- This pin is the hinge between two nested rod frames, at one side of a trap.
- Datum: the middle of the stack, on the hinge axis. Two 4.8 mm rods lie side by side, 5.0 mm between centres, so the stack is 9.8 mm thick.
- Each frame has an eye 5.5 mm across, formed between two bowed rods and open to a point at both ends.
- The frames turn 65° in opposite senses and must never bind.
- Spring wire passes round the stack. Neither end of the pin may stand more than 8 mm from the datum.
- Load: up to 100 N across the pin.
- It is fitted from inside the finished frames, and must not come out again.
- It works in water and mud.
- 60,000 a year.

Strength doesn't size this pin: 100 N over a 5.1 mm shank is 5 MPa. Free turning and a secure end do. The shank leaves 0.4 mm of play in the eye, because welded eyes vary. It is 10.2 mm long between head and shoulder, 0.4 mm more than the stack.

An ordinary rivet would swell and clamp the frames when its end is set. Here the tail is thinner, 4.4 mm with a 2.4 mm bore, and a star punch splits it into six prongs that fold down on to the shoulder. The shoulder, not the punch, fixes the end play.

The head is 10 mm across and the star 9.5 mm, so both cover the width of the eye. The ends stand 7.1 and 6.1 mm from the middle of the stack, clear of the spring wire. Cold-heading steel C10C takes the heading and the splitting, and zinc plating protects it.

CAD program (CadQuery, mm):

```python
"""Pivot rivet. The origin is on the axis, under the head; the middle of the stack is at z = 5.1."""

import cadquery as cq

ROD = 4.8
FRAME_SHIFT = ROD + 0.2
PIN_D, HEAD_D, HEAD_H = 5.1, 10, 2
PIN_GRIP = FRAME_SHIFT + ROD + 0.4
TAIL_D, TAIL_BORE = 4.4, 2.4
STAR_D, STAR_POINTS, PRONG_W = 9.5, 6, 1.8

head = (
    cq.Workplane("XY")
    .circle(HEAD_D / 2)
    .extrude(-HEAD_H)
    .faces("<Z")
    .edges()
    .fillet(HEAD_H / 2)
)

pin = cq.Workplane("XY").circle(PIN_D / 2).extrude(PIN_GRIP)

star = (
    cq.Sketch()
    .circle(TAIL_D / 2)
    .parray(STAR_D / 4, 0, 360, STAR_POINTS)
    .rect(STAR_D / 2, PRONG_W)
    .reset()
    .circle(TAIL_BORE / 2, mode="s")
    .clean()
)
tail = (
    cq.Workplane("XY", origin=(0, 0, PIN_GRIP))
    .placeSketch(star)
    .extrude((TAIL_D - TAIL_BORE) / 2)
)

result = head.union(pin).union(tail)
```
